Two of these discs work in each 29:1 reducer of a robot arm, on opposite throws of one eccentric. They roll inside a ring of pins and pass their slow turn to six sleeves. Datum: the disc's centre; sizes in mm.

- Ring: 30 free-turning pins of 2 on a 36 circle
- Eccentric: throw 0.4, through a ball bearing 15 outside and 4 wide
- Output: six bronze sleeves, 4.46 outside, on a 24 circle
- Torque: 3.25 N·m per disc, half of the drive's 6.5; eccentric speed up to 435 rpm
- Must run free after machining, with little backlash
- The fitter must be able to set both discs in phase
- Greased and enclosed
- 400 a year

Contact pressure decides the material. With half the sleeves pushing, the hardest pressed takes 3.25 N·m ÷ (1.5 × 12 mm) = 181 N. On a 4 mm acetal disc that would mean about 57 MPa of contact pressure, close to its yield. I use wear steel, sold hardened to 450 HB, so no heat treatment follows to warp the profile.

Lobes, drive holes and bearing seat are milled in one set-up, which keeps them true to each other. The 29 lobes follow the pins' path with 0.03 mm of play. The drive holes are 4.46 + 2 × 0.4 + 0.04 = 5.3 mm. The bearing is pressed into a 14.99 mm seat, and the disc is as thick as the bearing, 4 mm. About 1.9 mm of steel remains on either side of each drive hole.

A 2 mm timing hole lies midway between two drive holes. One part serves both places: the second disc is turned over, and the timing holes are put in line.

The model, in CadQuery:

```python
"""Cycloid disc. The two discs of a drive go in back to back, with their small timing holes in line."""

import math
import cadquery as cq

RING_PINS = 30
PIN_CIRCLE = 36
PIN_D = 2
THROW = 0.4
RATIO = RING_PINS - 1
DISC_BEARING = (10, 15, 4)
SEAT_FIT = 0.01
LOBE_PLAY = 0.03
DISC_T = DISC_BEARING[2]
TIMING_HOLE_D = 2
SLEEVES = 6
SLEEVE_CIRCLE = 24
DRIVE_HOLE_D = 5.3
LEAD_IN = 0.3


def cycloid(t, inset):
    """The path of a ring pin's centre round the disc at t radians, moved inward by inset."""
    r, n = PIN_CIRCLE / 2, RING_PINS
    nx, ny = r * math.cos(t) - THROW * n * math.cos(n * t), r * math.sin(t) - THROW * n * math.sin(n * t)
    k = inset / math.hypot(nx, ny)
    return r * math.cos(t) - THROW * math.cos(n * t) - k * nx, r * math.sin(t) - THROW * math.sin(n * t) - k * ny


pitch, steps = 2 * math.pi / RATIO, 24
outline = cq.Workplane("XY")
for lobe in range(RATIO):
    turns = [pitch * (lobe + (1 - math.cos(math.pi * k / steps)) / 2) for k in range(steps + 1)]
    outline = outline.spline([cycloid(t, PIN_D / 2 + LOBE_PLAY) for t in turns])

disc = (
    outline.wire()
    .moveTo(0, 0)
    .circle((DISC_BEARING[1] - SEAT_FIT) / 2)
    .polarArray(SLEEVE_CIRCLE / 2, 0, 360, SLEEVES)
    .circle(DRIVE_HOLE_D / 2)
    .moveTo(0, SLEEVE_CIRCLE / 2)
    .circle(TIMING_HOLE_D / 2)
    .extrude(DISC_T)
    .faces("<Z")
    .edges("%CIRCLE")
    .edges(cq.selectors.RadiusNthSelector(-1))
    .chamfer(LEAD_IN)
)

result = disc
```
